The round cap on a robot joint is held down by a coloured ring, which is also what people see of the joint's end. The cap has a flat rim 116.8 mm across. From it rises a crown of 99.6 mm, with a 0.7 mm radius at its foot and a height of 2.5 mm. Three M2 screws, with heads 3.8 mm across, pass through ring and rim on a 112 mm circle into the housing, whose outside is 117 mm. The cap seals by itself on an O-ring round its skirt, so the ring only has to keep it from lifting. It works indoors, near welding. At three to a robot, 900 are needed a year.

The ring carries almost no load but is seen from all sides, so it is moulded in orange ABS and needs no paint.

Its bore is 101 mm, just wide enough to clear the radius at the crown's foot, so the ring lies flat on the rim. Outside it measures 116.8 mm, a little inside the housing, and does not catch on sleeves. It is 2.5 mm thick, level with the crown, and its outer top edge is bevelled.

The screw heads sit in three notches that are open to the rim, with 1.2 mm of plastic under each head. The notches are about 5.2 mm wide above a rounded floor edge, and widen upward. The heads stand 0.7 mm proud.

Bore, outside, notches and screw holes all have draft, so the ring leaves a simple two-part mould without slides.

The part in build123d (millimetres):

```python
"""Large cap ring. Clamps the cap's rim; the screw heads lie in three notches."""

import math
from types import SimpleNamespace
from build123d import *

EDGE = 0.4
SEAT_FIT = 0.025
CAM_FIT = 0.02
SHAFT_PRESS = 0.01
CAP_T = 2
CAP_R = 0.7
RING_T = 2.5
RING_SEAT = 1.2
LARGE = SimpleNamespace(
    name="Large", barrel=117, length=143, rise=80, port=64, port_d=114, blend=8, crown=101, seam_z=11,
    # housing and output
    bore=106, register=84, spigot=3, screw=4, count=12, flange=6, hub=32, hub_end=20, tube=22, way=19,
    lugs_z=(37, 45), notch=12, bulkhead=52, mount_circle=98,
    # hat-type strain wave unit, with the mounting faces of an SHG-25-2SO
    gear_d=110, gear_l=22, circle=102, hat_bore=88, hat_t=3.3, hat_screw=3, roller=4, cup=63,
    spline_d=85, spline_t=12, spline_circle=77, spline_count=16, cam_bore=32,
    # motor, on two 6807 bearings
    sleeve=90, shaft=35, shaft_bore=26, ball_d=47, ball_w=7, seal_d=45, seal_w=4, stator=80, gap_d=48, stack=24, winding=4, slots=18, poles=16, rotor_seat=38,
    plate=3, tie_rod=55, tail_d=28, tail_w=4,
    # brake, encoders and drive board
    boss_d=53, boss_h=5, brake_d=76, brake_h=17, brake_circle=69, brake_screw=3, ring_d=44.5, board_screw=2.5, board_d=94, board_flat=38,
    screw_lengths=dict(port=35, hat=12, mount=16, spline=16, brake=20, encoder=16, board=6))
SMALL = SimpleNamespace(
    name="Small", barrel=82, length=111, rise=57, port=45, port_d=80, blend=6, crown=69, seam_z=7,
    # housing and output
    bore=72, register=55, spigot=2, screw=3, count=8, flange=3.5, hub=22, hub_end=14, tube=15, way=12,
    lugs_z=(25, 31), notch=13, bulkhead=36, mount_circle=64,
    # hat-type strain wave unit, with the mounting faces of an SHG-14-2SO
    gear_d=70, gear_l=16.5, circle=64, hat_bore=48, hat_t=2.4, hat_screw=2, roller=2.5, cup=36,
    spline_d=50, spline_t=7, spline_circle=44, spline_count=8, cam_bore=20,
    # motor, on two 6705 bearings
    sleeve=58, shaft=25, shaft_bore=16, ball_d=32, ball_w=4, seal_d=32, seal_w=4, stator=50, gap_d=33, stack=10, winding=2.5, slots=12, poles=14, rotor_seat=27,
    plate=3, tie_rod=35, tail_d=20, tail_w=3,
    # brake, encoders and drive board
    boss_d=37, boss_h=2, brake_d=49, brake_h=13, brake_circle=43, brake_screw=2.5, ring_d=34.5, board_screw=2, board_d=70, board_flat=27,
    screw_lengths=dict(port=25, hat=8, mount=12, spline=10, brake=16, encoder=16, board=8))
BOARD_LIFT = 30
ENCODER_T = 5
READ_GAP = 0.5
READ_HEAD_T = 3.5
BRAKE_PLATE = 2
BRAKE_DISC_T = 2
BRAKE_PLAY = 0.2
SKIRT_GAP = 0.2
RETAINER_T = 0.6
RETAINER_PLAY = 0.1
RETAINER_DEPTH = 0.5
for j in (LARGE, SMALL):  # stations along the axis, screw circles and seats
    j.end = j.length - CAP_T - RING_T
    j.roller_z = (j.flange + j.hat_t, j.flange + j.gear_l)
    j.spline_z = (j.roller_z[1], j.roller_z[1] + j.spline_t)
    j.groove_z = sum(j.roller_z) / 2
    j.front_ball = j.spline_z[1] + j.seal_w + 1
    j.wall = j.front_ball + j.ball_w
    j.sleeve_z = j.wall - 2
    j.spline_seat = j.sleeve_z - j.screw - 0.5
    j.stack_z = j.wall + 1 + j.winding
    j.rear_ball = j.stack_z + j.stack + j.winding + 1
    j.back = j.rear_ball + j.ball_w + 3
    j.seat = j.back - j.boss_h
    j.sleeve_end = j.seat - j.plate
    j.brake_top = j.seat + j.brake_h
    j.disc_z = j.brake_top - BRAKE_PLATE - BRAKE_PLAY - BRAKE_DISC_T
    j.shaft_end = j.brake_top + 0.5 + ENCODER_T
    j.head_top = j.shaft_end + READ_GAP + READ_HEAD_T
    j.tube_end = j.head_top + READ_GAP + ENCODER_T
    j.board_z = j.back + BOARD_LIFT
    j.spacer, j.head_lift = j.board_z - j.seat, j.head_top - READ_HEAD_T - j.brake_top
    j.board_circle = (j.sleeve + j.stator) / 2
    j.cap_circle = j.bore + 6
    j.skirt, j.pilot = j.gear_d + 2 * SKIRT_GAP, j.sleeve + 1
    j.journal, j.ball_seat = j.shaft + SHAFT_PRESS, j.ball_d + SEAT_FIT  # k5 and G7
    j.cam_seat = j.cam_bore - CAM_FIT
    j.retainer_z, j.retainer_seat = j.front_ball - RETAINER_PLAY - RETAINER_T, j.shaft - 2 * RETAINER_DEPTH
CLEAR = {2: 2.4, 2.5: 2.9, 3: 3.4, 4: 4.5, 5: 5.5, 6: 6.6, 8: 9}


def polar(r, angle, z=0):
    return (r * math.cos(math.radians(angle)), r * math.sin(math.radians(angle)), z)


def circle(d, count, z, first=None):
    """Points of a screw circle; without a first angle they straddle the x axis."""
    return [polar(d / 2, (180 / count if first is None else first) + 360 * k / count, z) for k in range(count)]


def broken(outside, inside, edge=EDGE):
    """The closed (radius, z) outline of a turned piece, with a lead-in chamfer on each square outer corner."""
    ring = [Vector(d / 2, z) for d, z in outside + inside[::-1]]
    outline = []
    for a, b, c in zip(ring[-1:] + ring, ring, ring[1:] + ring[:1]):
        u, v = b - a, c - b
        size = min(edge, 0.35 * u.length, 0.35 * v.length)
        square = u.normalized().cross(v.normalized()).Z > 0.95
        outline += [b - u.normalized() * size, b + v.normalized() * size] if square and b.X > 0 and size > 0.25 else [b]
    return [(p.X, p.Y) for p in outline]


def turned(outside, inside=None, edge=EDGE):
    """Half section of a turned piece, from its outer and inner contours."""
    with BuildSketch(Plane.XZ) as half:
        Polygon(*broken(outside, inside or [(0, outside[0][1]), (0, outside[-1][1])], edge), align=None)
    return half.sketch


def cap_pins(j):
    return [Solid.make_cone(CLEAR[2] / 2, CLEAR[2] / 2 + 0.04, CAP_T, Plane(p)) for p in circle(j.cap_circle, 3, 0)]


j = LARGE

with BuildPart() as seats:
    with BuildSketch(Plane.XY.offset(RING_SEAT)):
        with PolarLocations(j.cap_circle / 2 + 3, 3, 60):
            SlotCenterToCenter(6, 5.2)
    extrude(amount=RING_T, taper=-3)
    fillet(seats.edges().group_by(Axis.Z)[0], CAP_R)
with BuildPart() as clamp:
    revolve(turned([(j.barrel - 0.2, 0), (j.barrel - 0.4, RING_T - 0.8), (j.barrel - 2, RING_T)], [(j.crown, 0), (j.crown + 0.2, RING_T)], 0), Axis.Z)
    add([*seats.solids(), *cap_pins(j)], mode=Mode.SUBTRACT)

result = clamp.part
```
